A drone's flight controller must not feel the rotors' vibration, which is at 58 Hz or more in hover. It rides on a small tray on four soft mounts.

Datum: tray centre, mm.
- Mounts: M4 threads at (±60, 0) and (0, ±60). Each is 15 in diameter, weighs 6 g and has a stiffness of 0.25 N/mm.
- Flight controller: 44 in x, 84 in y, 60 g, held by foam tape, so it needs a flat face under all of it.
- Four signal leads pass down beside the tray at (±48, ±44) and must not rub on it.
- The suspended mass should resonate below half the rotor frequency in heave, roll and pitch.
- Dry space under a cover. 300 trays a year.

The mounts lie on the axes and the leads come down on the diagonals, so the tray is a square standing on its corner. Its sides pass well inside the leads at (±48, ±44), where a square with its sides along the axes would foul them.

Each corner is rounded at 10 mm about its mount's hole, which leaves nearly 8 mm of sheet round the 4.5 mm hole. The controller's corners lie 7 mm inside the edge, so the tape has full support.

I rout it from 2.5 mm phenolic laminate. It weighs about 38 g. With the controller and half of each mount, about 0.11 kg rests on 4 x 0.25 = 1 N/mm. That gives √(1,000 / 0.11) / 2π = 15 Hz in heave, about a quarter of the rotor frequency; in roll and pitch I estimate just under half of it. The tray has no windows: taking weight out would raise these figures.

The model, in CadQuery:

```python
"""Avionics tray."""

import math
import cadquery as cq

CLEAR = {3: 3.4, 4: 4.5}  # clearance holes
DAMPER_R = 60
AVIONICS_T = 2.5
DAMPERS = [(DAMPER_R, 0), (0, -DAMPER_R), (-DAMPER_R, 0), (0, DAMPER_R)]

tip = DAMPER_R + 10 * math.sqrt(2)
tray = (
    cq.Workplane("XY")
    .polygon(4, 2 * tip)
    .extrude(AVIONICS_T)
    .edges("|Z")
    .fillet(10)
    .faces(">Z")
    .workplane(origin=(0, 0, AVIONICS_T))
    .pushPoints(DAMPERS)
    .hole(CLEAR[4])
)

result = tray
```
